- Pressure tube of a double-acting cylinder, 63 mm bore, that closes a grapple tine.
- Datum: the end that an end cap closes for good. The cap has a spigot of 62.8 mm, 4 long.
- Piston: 36 mm long, between 39 and 204 mm from the datum over its stroke.
- Removable gland: M68 x 2 over 22 mm. Its flange, 75 mm across, seats at 259 mm; its O-ring runs in the 63 mm bore at about 220 mm.
- Two steel oil pipes, 12 mm outside: at 14 mm, 6° to one side of the top, and at 210 mm, 15° to the other.
- A valve block is welded on top between them.
- Pressure: 230 bar held on the cap side. The piston pushes on the gland with 56 kN at the end of its stroke.
- Outdoors, among rubble; 1,200 a year.

Cold-drawn S355 tube, 75 mm outside and 63 inside, already has nearly the final shape and welds well. At 230 bar the inner wall sees 23 x (37.5² + 31.5²) / (37.5² - 31.5²) = 133 MPa. At the edge of the cap-side oil hole the peak is about 3 times that, as no pull along the tube eases it while the piston is off the gland. With the oil's own 23 MPa in the hole it comes to some 420 MPa, above the 355 MPa yield of S355, so fatigue there has to be tested.

The thread relief is the thinnest ring, 68 mm inside: 56 kN / 786 mm² = 71 MPa. The gland's O-ring seals ahead of it, so the thread stays dry. A cone leads that O-ring from the relief into the bore.

Both 7 mm oil holes lie outside the piston's path, so in use its seals never cross an edge. Each has a 16 mm spot face on which the pipe is welded. The datum end is bevelled 5 mm deep for the cap's seam. The bore is honed last, because pipe and block welds draw it out of round.

CAD program (build123d, mm):

```python
"""Barrel."""

from math import hypot
from build123d import *

BORE = 63
BARREL_D = 75
BARREL_FROM = 56
BARREL_TO = 315
CAP_SEAM_ROOT, CAP_SEAM_HALF = 65, 3  # the V between cap and barrel is welded through the wall, on the spigot: diameter of its root, half its mouth
GLAND_THREAD = (68, 2)
GLAND_THREAD_L = 22
BLOCK_H = 35
CAP_PIPE, ROD_PIPE = (-6, 70), (15, 266)  # across, and where it enters the barrel, counted like BARREL_FROM from the cylinder's base pin, 56 before the datum
PIPE_SEAT, PIPE_SPOT, OIL_D = 36.5, 16, 7
BLOCK_AXIS = (BARREL_D + BLOCK_H) / 2


def contour(corners):
    """(diameter, z) points from corners (diameter, z) and chamfered corners (diameter, z, chamfer)."""
    points = []
    for k, (d, z, *size) in enumerate(corners):
        for other in (corners[k - 1], corners[k + 1]) if size else ():
            run = hypot((other[0] - d) / 2, other[1] - z)
            points.append((d + (other[0] - d) * size[0] / run, z + (other[1] - z) * size[0] / run))
        points += [] if size else [(d, z)]
    return points


def half_section(*corners):
    """The sketch that is revolved about z for a round piece."""
    with BuildSketch(Plane.XZ, mode=Mode.PRIVATE) as sketch:
        with BuildLine():
            Polyline([(d / 2, z) for d, z in contour([corners[-1][:2], *corners, corners[0][:2]])[1:-1]], close=True)
        make_face()
    return sketch.sketch


def facing(origin, normal):
    return Location(Plane(origin=origin, z_dir=normal))


def pipe_out(pipe):
    """From the barrel's axis toward a pipe."""
    return Vector(pipe[0], BLOCK_AXIS).normalized()


length, thread = BARREL_TO - BARREL_FROM, GLAND_THREAD[0]
neck = length - GLAND_THREAD_L - 4
with BuildPart() as part:
    revolve(half_section((BORE, 0, 0.5), (CAP_SEAM_ROOT, 0), (BARREL_D, CAP_SEAM_HALF), (BARREL_D, length, 0.5), (thread, length), (thread, neck), (BORE + 3, neck), (BORE, neck - 4)), Axis.Z)
    for pipe in (CAP_PIPE, ROD_PIPE):
        with Locations(facing(pipe_out(pipe) * (PIPE_SEAT + 5) + Vector(0, 0, pipe[1] - BARREL_FROM), pipe_out(pipe))):
            CounterBoreHole(OIL_D / 2, PIPE_SPOT / 2, 5, 20)

result = part.part
```
